A 64 mm cable liner passes through this rotating input shaft, which takes torque from a wheel with an 86 mm bore and passes it to three planets of 33 teeth (module 1.75, 20 degrees, shifted -0.25) set 70.875 mm off its axis. Counting up from its lower end, an 80 mm bore bearing sits at 0 to 10 mm, the planets' teeth at 12 to 19, the 8 mm thick wheel at 35 to 43, and the host's 80 mm bearing starts at 44 mm and is 10 mm wide. The shaft must lift out of the lower bearing by hand, carries 88 N m when speeding up and 168 N m in rare stops at about 540 rpm, and is made 400 times a year.

The liner and the bearings leave little wall, so the sun is cut on the tube itself. The bore is 71 mm, giving the liner 3.5 mm all round and the journals a 4.5 mm wall.

Tempered 42CrMo4 hollow bar is turned to shape, and the sun is hobbed and induction hardened, which leaves the thin tube tough. The planets and centre distance call for 48 teeth. Shifted +0.25, their roots reach 80.5 mm and clear the lower journal. Above them a 78.4 mm neck lets the hob run out.

The wheel rests on an 89 mm collar and is shrunk on a seat 0.06 mm over its bore. Four 4 mm holes in the seam take pins as a back-up: 168 / (4 x 0.043) is just under 1 kN each.

The lower journal is 79.99 mm for a push fit, the upper 80.01 mm for a firm one. Both are ground last, in one holding.

CAD program (CadQuery, mm):

```python
"""Centre tube. The hollow shaft with the sun; its lower end is z = 0."""

import math
import cadquery as cq

CASE_H = 72.5
CASE_Z = 1.5  # the output flange stands this far out of the case
MODULE = 1.75
PRESSURE_ANGLE = 20
BACKLASH = 0.04  # off each tooth as hardened
PLANET_TEETH = 33
SUN_TEETH, SUN_SHIFT = 48, 0.25  # its roots clear the journal
CASE_TOP = CASE_Z + CASE_H
PLATE_TOP = CASE_TOP + 9
WHEEL_TOP = CASE_TOP + 42
TUBE_TOP = CASE_TOP + 52.5
WHEEL_W = 8
WHEEL_Z = WHEEL_TOP - WHEEL_W
WHEEL_SEAT_D = 86
TUBE_BORE = 71
TUBE_BEARING_BORE = 80  # bearing 6816; its twin on the upper journal belongs to the host, and holds the centre gear upright and down
SHOULDER_Z = WHEEL_TOP + 1
COLLAR_D, COLLAR_H = 89, 2  # the wheel and the key pins stop on it
SUN_W = 9
TUBE_NECK_D, TUBE_NECK_FILLET = 78.4, 1
KEYS = 4
KEY_D = 4
KEY_MOUTH_D, KEY_MOUTH_H = 4.6, 0.5
KEY_DRILL_D, KEY_DEPTH = 3.85, WHEEL_W + 0.5  # blind, with a flat floor in the collar
TUBE_BEARING_W = 10
TUBE_Z = PLATE_TOP - TUBE_BEARING_W
LOWER_JOURNAL_D = TUBE_BEARING_BORE - 0.01  # h6: the centre gear goes in and lifts out by hand
UPPER_JOURNAL_D = TUBE_BEARING_BORE + 0.01  # k6, for the host's bearing; ground with the wheel on
TUBE_SEAT_D = WHEEL_SEAT_D + 0.06  # r6 in H6; the wheel is shrunk on at 150 C
KEY_HOLE_D = KEY_D - 0.01  # N7, drilled and reamed in the seam with the wheel on
EDGE = 0.5
MOUTH = 0.3  # chamfer at the upper end of the bore
RELIEF_W, RELIEF_H = 1.1, 0.25  # run-out groove at a ground shoulder
DRILL_POINT = 140
CARRIER_TURN = 86
CRANK_TURN = 8
KEY_TURN = 265.5
SUN_TURN = CARRIER_TURN - (CRANK_TURN + 180 / PLANET_TEETH - CARRIER_TURN - 180) * PLANET_TEETH / SUN_TEETH


def polar(radius, angle):
    return radius * math.cos(math.radians(angle)), radius * math.sin(math.radians(angle))


def half_section(*corners):
    """The section of a turned piece from its corners: (diameter, z), or (diameter, z, chamfer)."""
    points = []
    for i, (d, z, *size) in enumerate(corners):
        corner = cq.Vector(d / 2, z)
        if size:
            for d2, z2, *_ in (corners[i - 1], corners[(i + 1) % len(corners)]):
                point = corner + (cq.Vector(d2 / 2, z2) - corner).normalized() * size[0]
                points.append((point.x, point.y))
        else:
            points.append((d / 2, z))
    return cq.Workplane("XZ").polyline(points).close()


def relief(d, z, way):
    """The corners of a run-out groove in the diameter d, from the shoulder at z, up (1) or down (-1)."""
    floor = d - 2 * RELIEF_H
    return [(floor, z), (floor, z + way * RELIEF_W), (d, z + way * RELIEF_W)]


def key_hole():
    """A hole in the seam of wheel and tube; the wheel's top face is z = 0."""
    above, cone = SHOULDER_Z - WHEEL_TOP, KEY_MOUTH_H + (KEY_MOUTH_D - KEY_HOLE_D) / 2 / math.tan(math.radians(DRILL_POINT / 2))
    return half_section(
        (0, above), (KEY_MOUTH_D, above), (KEY_MOUTH_D, -KEY_MOUTH_H), (KEY_HOLE_D, -cone), (KEY_HOLE_D, -WHEEL_W),
        (KEY_DRILL_D, -WHEEL_W), (KEY_DRILL_D, -KEY_DEPTH), (0, -KEY_DEPTH)).revolve(360, (0, 0, 0), (0, 1, 0))


def tip_d(teeth, shift):
    return MODULE * (teeth + 2 + 2 * shift)


def root_d(teeth, shift):
    return MODULE * (teeth - 2.5 + 2 * shift)


def flank(module, teeth, shift, pressure_angle, thinning, inner_d, outer_d, points=5):
    """Radius and angle from the tooth's middle of points up an involute flank."""
    alpha = math.radians(pressure_angle)
    base_r = module * teeth / 2 * math.cos(alpha)
    half = (math.pi / 2 + 2 * shift * math.tan(alpha) - thinning / module) / teeth + math.tan(alpha) - alpha
    radii = [(inner_d + (outer_d - inner_d) * k / (points - 1)) / 2 for k in range(points)]
    rolls = [math.acos(min(base_r / r, 1)) for r in radii]
    return [(r, math.degrees(half - math.tan(roll) + roll)) for r, roll in zip(radii, rolls)]


def tooth_gap(teeth, side, z):
    """The gap that follows the tooth on +x, at height z."""
    left, right = [polar(r, a) for r, a in side], [polar(r, 360 / teeth - a) for r, a in side]
    return (
        cq.Workplane("XY", origin=(0, 0, z))
        .moveTo(*left[0])
        .spline(left[1:], includeCurrent=True)
        .lineTo(*right[-1])
        .spline(right[-2::-1], includeCurrent=True)
        .threePointArc(polar(side[0][0], 180 / teeth), left[0])
        .close()
    )


def spur_flank(teeth, shift):
    """A flank of a spur gear from its root to past its tip."""
    return flank(MODULE, teeth, shift, PRESSURE_ANGLE, BACKLASH, root_d(teeth, shift), tip_d(teeth, shift) + 0.4)


sun, wheel, shoulder, top = TUBE_BEARING_W, WHEEL_Z - TUBE_Z, SHOULDER_Z - TUBE_Z, TUBE_TOP - TUBE_Z
tip = tip_d(SUN_TEETH, SUN_SHIFT)
tube = half_section(
    (TUBE_BORE, 0, EDGE), (LOWER_JOURNAL_D, 0, EDGE), *relief(LOWER_JOURNAL_D, sun, -1)[::-1], (tip, sun, EDGE), (tip, sun + SUN_W), (TUBE_NECK_D, sun + SUN_W),
    (TUBE_NECK_D, wheel - COLLAR_H), (COLLAR_D, wheel - COLLAR_H), (COLLAR_D, wheel), (TUBE_SEAT_D, wheel), (TUBE_SEAT_D, shoulder, EDGE),
    *relief(UPPER_JOURNAL_D, shoulder, 1), (UPPER_JOURNAL_D, top, EDGE), (TUBE_BORE, top, MOUTH)).revolve(360, (0, 0, 0), (0, 1, 0))
tube = (
    tube.edges("%CIRCLE")
    .filter(lambda edge: abs(2 * edge.radius() - TUBE_NECK_D) < 0.01)
    .fillet(TUBE_NECK_FILLET)
)

gap = tooth_gap(SUN_TEETH, spur_flank(SUN_TEETH, SUN_SHIFT), sun).extrude(SUN_W).val()
tube = tube.cut(cq.Workplane("XY").polarArray(0, 0, 360, SUN_TEETH).eachpoint(lambda loc: gap.moved(loc)))

hole = key_hole().val()
tube = tube.cut(
    cq.Workplane("XY", origin=(0, 0, wheel + WHEEL_W))
    .polarArray(WHEEL_SEAT_D / 2, KEY_TURN - SUN_TURN, 360, KEYS)
    .eachpoint(lambda loc: hole.moved(loc))
)

result = tube
```
